After winding, each stator slot of a 460 V motor has to be closed toward the rotor, so that no turn can work its way out through the mouth. 60,000 closures a year are pushed in from the end of the stack.

- The stack is 51.1 mm long, and the slot's lining stands 3 mm out at each end.
- The mouth is 2.5 mm wide. On both sides the lined tooth tips slope outward at 24°, and the two slopes would meet on the slot's centre line 26.6 mm from the motor's axis.
- The lined side walls leave about 7 mm of width at the foot of the slopes.
- The coils begin 28.6 mm out along the teeth.
- From wire to bare tooth tip, the path round this piece must be about 3 mm.
- Temperature up to about 140 °C; varnished in place.

The room is a shallow vee between the tooth tips and the first turns, so the wedge is a shallow vee as well: a PPSU profile of constant section, cut to length. PPSU keeps its stiffness at 140 °C, which matters for a strip that is pushed in endways and then holds wire back.

It is 0.5 mm thick and 6.6 mm wide. Each wing rests about 2 mm on the lined tip beyond the lip. Creepage runs across the wing's edge, along its underside and over the lining's edge, about 3 mm in all, so a narrower wedge would fall short. The fold has a 3 mm radius.

At 57.1 mm it ends level with the lining at both ends of the stack.

The part in build123d (millimetres):

```python
"""Slot wedge."""

from math import cos, radians, sin, sqrt
from build123d import *

stator_bore = 52
slots, sheet_t, sheets = 12, 0.35, 146
slot_angle = 360 / slots
stack = sheets * sheet_t
tooth_w = 7.2
tooth_from = 28
slot_mouth = 2.5
tip_t = 0.9
liner_t, wedge_t, wedge_half, cuff = 0.25, 0.5, 3.3, 3  # 3 mm of creepage from wire to iron, over the cuffs and under the wedge


def polar(r, angle):
    return r * cos(radians(angle)), r * sin(radians(angle))


def swung(x, y, angle):
    c, s = polar(1, angle)
    return x * c - y * s, x * s + y * c


mouth_x = sqrt(stator_bore ** 2 - slot_mouth ** 2) / 2
slot_lip = (mouth_x + tip_t, slot_mouth / 2)
slot_root = swung(tooth_from, -tooth_w / 2, slot_angle / 2)
tip_slope = (slot_root[0] - slot_lip[0]) / (slot_root[1] - slot_lip[1])
wedge_apex = slot_lip[0] - tip_slope * slot_lip[1] + liner_t * sqrt(1 + tip_slope ** 2)
wedge_wall = [(wedge_apex + tip_slope * wedge_half, wedge_half), (wedge_apex, 0, 3), (wedge_apex + tip_slope * wedge_half, -wedge_half)]
wall = wedge_wall
thickness = wedge_t
over = cuff

with BuildPart() as film:
    with BuildSketch():
        with BuildLine():
            FilletPolyline([corner[:2] for corner in wall], radius=[corner[2] for corner in wall[1:-1]])
            offset(amount=thickness, side=Side.LEFT)
        make_face()
    extrude(amount=stack + 2 * over, dir=(0, 0, 1))

result = film.part
```
